Design the intake duct of a small water-jet pump that drives a rescue buoy in sea water. It leads 12 l/s from a grille to the impeller and carries the motor's bracket. Datum: pump axis and the joint with the nozzle; forward is positive.
- Pocket: floor 35 mm from the axis, cover 38 mm on the other side, 97 mm wide at the floor.
- Grille in the cover: oval, 86 wide x 116 long, centred at +76.
- Nozzle: bore 56.7 mm at the joint; spigot 59.4 mm, 2 long; six 2.9 mm tapping screws on a 67 mm circle, two of them at x ±33.5.
- Shaft: 9.5 mm, its full diameter ending at +77.5; no air may leak in along it.
- Motor bracket: 3 mm sheet, flat face at +105, edge 25 mm toward the cover, M4 screws at (±30, 18 toward the cover), 3 mm locating holes at (±30, 6 toward the floor). The motor in front of it is 54 mm across.
- Two M4 posts at x ±42, −13, clamp 3 mm against the floor.
- Motor torque 1.1 N m; thrust about 120 N.
- 4,000 a year.

Four thousand curved ducts that also locate a motor call for injection moulding. Glass-filled nylon is stiff enough with 2.5 mm walls and doesn't corrode.

The scoop starts 90 mm wide behind the grille and climbs as a ramp to within 3 mm of the cover just past the grille's front end, so the whole oval feeds it. The shaft pierces the ramp. There a 21 mm boss holds a 3/8 x 5/8 inch lip seal at +73 to +77, still on the shaft's full diameter.

At the rear a 3 mm bulkhead, 96 mm wide, carries the ring for the nozzle: a 59.8 mm socket, 2.2 deep, and six cored screw bosses. Two feet, 3 mm thick, reach back under the posts.

Two webs rise from the scoop to the bracket's face. Each has a hole for the screw's threaded insert and a moulded 2.8 mm pin, so the pins place the motor and the screws only clamp.

The tool parts at the bulkhead. One slide draws the scoop out through the intake, another cores the post holes in the feet.

The model, in FreeCAD:

```python
"""Duct. Intake scoop with a bulkhead and ring for the nozzle, two feet, a boss for the shaft's seal, and two webs that carry the motor mount.

z runs forward along the pump's axis from the tail of the buoy's leg: the joint with the nozzle is at z = 107. +y points to the pocket's floor, -y to the cover.
"""

import math
import FreeCAD as App
import Part
from FreeCAD import Vector

FINE_DRAFT = 0.6
ROOT = 1.3
WEB = 9  # half of the web between the two pump pockets of a leg
SHEET = 3.04  # stock aluminium sheet of the motor's bracket; the feet are as thick
POST_LENGTH = 70
PLATE_LENGTH = 283
LEDGE = WEB + SHEET + POST_LENGTH  # the intake plates lie on it
REAR_POST = (42, 94)  # the plate's screws: across the leg, above the tail
PUMP_Y = 44
RIM, FLOOR = PUMP_Y - LEDGE, PUMP_Y - WEB
M4_HOLE = 4.5
M4_INSERT, INSERT_LENGTH, EDGE_BREAK, MOULD_PLAY = 5, 8, 0.4, 0.2
DUCT_WALL = 2.5  # of the scoop
SCOOP = [(122, 45, 29), (134, 44.7, 27), (150, 44.2, 17), (168, 43.6, 0), (188, 42.3, -18), (210, 38, -29), (227, 30, -33), (242, 17, -35)]  # z, half width, bottom
BULKHEAD_Z, BULKHEAD_THICK, BULKHEAD_WIDTH = 119, 3, 96
JOINT_Z, JOINT_CIRCLE, JOINT_SCREWS, JOINT_BOSS, JOINT_PILOT = 107, 67, 6, 7, 2.4
SPIGOT, SPIGOT_LENGTH, SPIGOT_PLAY = 59.4, 2, 0.4
FOOT_WIDTH, WEB_BLEND = 9, 6
SHAFT_HOLE, SHAFT_SEAL, SHAFT_SEAL_WIDTH, SHAFT_SEAL_Z, SEAL_BOSS = 13, 15.875, 4, 180, 21  # lip seal 3/8 x 5/8 inch
MOUNT_Z = 212
MOUNT_X, MOUNT_SCREW_Y, MOUNT_PIN_Y, MOUNT_PIN = 30, -18, 6, 3
BORE = 56
THROAT_Z = 74  # the bore starts to converge here


def slope(degrees):
    return math.tan(math.radians(degrees))


def half_section(*points):
    """A closed outline of (radius, z), to revolve about z."""
    corners = [Vector(radius, 0, z) for radius, z in points]
    return Part.Face(Part.makePolygon(corners + corners[:1]))


def bars(z, places, diameter, amount, taper=0):
    """Round bars that start at z with the diameter and get thinner by the taper."""
    start, low, height = diameter / 2, min(z, z + amount), abs(amount)
    if taper == 0:
        return [Part.makeCylinder(start, height, Vector(x, y, low)) for x, y in places]
    end = start - height * slope(taper)
    lower, upper = (start, end) if amount > 0 else (end, start)
    return [Part.makeCone(lower, upper, height, Vector(x, y, low)) for x, y in places]


def at_level(edges, z):
    return [edge for edge in edges if abs(edge.CenterOfMass.z - z) < 0.1]


def new_edges(shape, parts):
    """The edges where the parts of a fused shape meet."""
    old = Part.makeCompound([edge for part in parts for edge in part.Edges])
    found = []
    for edge in shape.Edges:
        middle = edge.valueAt((edge.FirstParameter + edge.LastParameter) / 2)
        if old.distToShape(Part.Vertex(middle))[0] > 0.01:
            found.append(edge)
    return found


def scoop_section(place, half, bottom, top):
    depth = bottom - top
    right = [(half, top), (half - 0.6 * depth * slope(1.5), top + 0.6 * depth), (0.6 * half, bottom)]
    left = [(-x, y) for x, y in reversed(right)]
    poles = [place.multVec(Vector(x, y, 0)) for x, y in right + left]
    curve = Part.BSplineCurve()
    curve.buildFromPolesMultsKnots(poles, [4, 2, 4], [0, 1, 2], False, 3)
    return Part.Wire([curve.toShape(), Part.LineSegment(poles[-1], poles[0]).toShape()])


def scoop(wall):
    """The water's way from the grille down a ramp to the impeller; with wall, the body round it."""
    sections = []
    for k, (z, half, bottom) in enumerate(SCOOP):
        before, after = SCOOP[max(k - 1, 0)], SCOOP[min(k + 1, len(SCOOP) - 1)]
        wide, deep = (wall * math.hypot(1, (after[i] - before[i]) / (after[0] - before[0])) for i in (1, 2))
        level, lean = z + (wall if k == len(SCOOP) - 1 else 0), 0
        if k == 0:  # the rear wall leans, so that the slide draws
            level, lean = (z - 1, 0) if wall else (z - 0.3, FINE_DRAFT)
        place = App.Placement(Vector(0, 0, level), App.Rotation(Vector(1, 0, 0), lean))
        sections.append(scoop_section(place, half + wide, bottom + deep, RIM - (0.4 if wall else 0.8)))
    trough = Part.makeLoft(sections, True, False, False, 8)
    if not wall:
        rear = min(trough.Faces, key=lambda face: face.CenterOfMass.z)
        trough = trough.makeFillet(ROOT, [edge for edge in rear.Edges if edge.CenterOfMass.y > RIM])
    return trough


def joint_screws():
    angles = [2 * math.pi * k / JOINT_SCREWS for k in range(JOINT_SCREWS)]
    return [(JOINT_CIRCLE / 2 * math.cos(angle), JOINT_CIRCLE / 2 * math.sin(angle)) for angle in angles]


def bore_at(z):
    """Radius of the impeller's bore, which opens toward the duct by its draft."""
    return BORE / 2 + (z - THROAT_Z) * slope(FINE_DRAFT)


def duct_bore():
    step, end, mouth = JOINT_Z + SPIGOT_LENGTH + 0.2, SCOOP[0][0] + 0.5, bore_at(JOINT_Z)
    socket = (SPIGOT + SPIGOT_PLAY) / 2
    return half_section((0, JOINT_Z), (socket + EDGE_BREAK, JOINT_Z), (socket, JOINT_Z + EDGE_BREAK), (socket, step), (mouth, step), (mouth - 0.2, end), (0, end))


def web_section(x, z, grow):
    """A web between the round bosses of a screw and a pin, blended into both; grow widens it all round."""
    screw, pin = Vector(x, MOUNT_SCREW_Y, z), Vector(x, MOUNT_PIN_Y, z)
    screw_radius, pin_radius, half = 4.5, 2, 0.9

    def blend(centre, radius, side, up):
        """Points of a blend: on the boss, midway, on the web."""
        across = half + WEB_BLEND
        along = math.sqrt((radius + WEB_BLEND) ** 2 - across ** 2)
        middle = centre + Vector(side * across, up * along, 0)
        to_boss = (centre - middle).normalize()
        to_web = Vector(-side, 0, 0)
        between = (to_boss + to_web).normalize()
        return [middle + direction * (WEB_BLEND - grow) for direction in (to_boss, between, to_web)]

    a = blend(screw, screw_radius, 1, 1)
    b = blend(pin, pin_radius, 1, -1)
    c = blend(pin, pin_radius, -1, -1)
    d = blend(screw, screw_radius, -1, 1)
    curves = [
        Part.Arc(a[0], a[1], a[2]),
        Part.LineSegment(a[2], b[2]),
        Part.Arc(b[2], b[1], b[0]),
        Part.Arc(b[0], pin + Vector(0, pin_radius + grow, 0), c[0]),
        Part.Arc(c[0], c[1], c[2]),
        Part.LineSegment(c[2], d[2]),
        Part.Arc(d[2], d[1], d[0]),
        Part.Arc(d[0], screw - Vector(0, screw_radius + grow, 0), a[0]),
    ]
    return Part.Wire([curve.toShape() for curve in curves])


def foot_section(x, z):
    rise = (z - REAR_POST[1] - 3.5) * slope(FINE_DRAFT)
    half = (FOOT_WIDTH - 0.3) / 2 + rise
    low, high = FLOOR - SHEET - rise, FLOOR + 2  # the bulkhead's outline trims it to the floor
    corners = [Vector(x - half, low, z), Vector(x + half, low, z), Vector(x + half, high, z), Vector(x - half, high, z)]
    return Part.makePolygon(corners + corners[:1])


outside, inside, screws = scoop(DUCT_WALL), scoop(0), joint_screws()
bosses, pins = ([(side * MOUNT_X, y) for side in (-1, 1)] for y in (MOUNT_SCREW_Y, MOUNT_PIN_Y))
web, seat, seal_top = MOUNT_Z - SCOOP[0][0] - 8, SHAFT_SEAL / 2, SHAFT_SEAL_Z + SHAFT_SEAL_WIDTH + EDGE_BREAK
axis = [(0, 0)]

# cored down to the scoop's wall
insert_holes = bars(MOUNT_Z, bosses, M4_INSERT, -INSERT_LENGTH)
insert_holes += bars(MOUNT_Z - INSERT_LENGTH, bosses, M4_INSERT - 0.2, INSERT_LENGTH - web / 2, FINE_DRAFT)
insert_holes = [hole.cut(outside) for hole in insert_holes]

webs = [Part.makeLoft([web_section(x, MOUNT_Z - web, web * slope(FINE_DRAFT)), web_section(x, MOUNT_Z, 0)], True, True) for x, _ in pins]
seal_boss = bars(seal_top, axis, SEAL_BOSS, SCOOP[2][0] - seal_top, -FINE_DRAFT)
parts = [outside] + webs + seal_boss
duct = outside.multiFuse(webs + seal_boss)
duct = duct.makeFillet(ROOT, new_edges(duct, parts))
for hole in insert_holes:
    duct = duct.cut(hole)
duct = duct.multiFuse(bars(MOUNT_Z, pins, MOUNT_PIN - MOULD_PLAY, SHEET - 0.2))

disc = bars(BULKHEAD_Z, axis, 2 * BULKHEAD_WIDTH, BULKHEAD_THICK)[0]
parts = [duct, disc]
duct = duct.fuse(disc)
duct = duct.makeFillet(ROOT, [edge for edge in new_edges(duct, parts) if edge.CenterOfMass.y > RIM])

spigot = bars(JOINT_Z, axis, SPIGOT + 4, BULKHEAD_Z - JOINT_Z, -FINE_DRAFT)[0]
# the seam of each screw's boss lies inside the spigot
joint_boss = bars(JOINT_Z, [(-JOINT_CIRCLE / 2, 0)], JOINT_BOSS - 0.3, BULKHEAD_Z - JOINT_Z, -FINE_DRAFT)[0]
joint_bosses = [joint_boss.rotated(Vector(0, 0, 0), Vector(0, 0, 1), 360 * k / JOINT_SCREWS) for k in range(JOINT_SCREWS)]
joint = spigot.multiFuse(joint_bosses).removeSplitter()
toe = REAR_POST[1] - 6
feet = [Part.makeLoft([foot_section(side * REAR_POST[0], z) for z in (toe, BULKHEAD_Z)], True, True) for side in (-1, 1)]
duct = duct.multiFuse([joint] + feet)
duct = duct.makeFillet(ROOT, [edge for edge in at_level(duct.Edges, BULKHEAD_Z) if edge.Length < BULKHEAD_WIDTH])

side, corner = BULKHEAD_WIDTH / 2, 1.4
outline = [(-side, RIM), (side, RIM), (side, FLOOR - corner), (side - corner, FLOOR), (corner - side, FLOOR), (-side, FLOOR - corner), (-side, RIM)]
bulkhead = Part.Face(Part.makePolygon([Vector(x, y, 0) for x, y in outline]))
duct = duct.common(bulkhead.extrude(Vector(0, 0, PLATE_LENGTH)))

duct = duct.cut(inside)
duct = duct.cut(duct_bore().revolve(Vector(0, 0, 0), Vector(0, 0, 1), 360))
for pilot in bars(JOINT_Z, screws, JOINT_PILOT, BULKHEAD_Z - JOINT_Z, FINE_DRAFT):
    duct = duct.cut(pilot)
duct = duct.cut(bars(SHAFT_SEAL_Z, axis, SHAFT_HOLE, SCOOP[2][0] - SHAFT_SEAL_Z, FINE_DRAFT)[0])
seal = half_section((0, SHAFT_SEAL_Z), (seat, SHAFT_SEAL_Z), (seat, seal_top - EDGE_BREAK), (seat + EDGE_BREAK, seal_top), (0, seal_top))
duct = duct.cut(seal.revolve(Vector(0, 0, 0), Vector(0, 0, 1), 360))
for x in (-REAR_POST[0], REAR_POST[0]):
    duct = duct.cut(Part.makeCylinder(M4_HOLE / 2, 2 * SHEET, Vector(x, FLOOR, REAR_POST[1]), Vector(0, -1, 0)))

result = duct
Part.show(result)
```
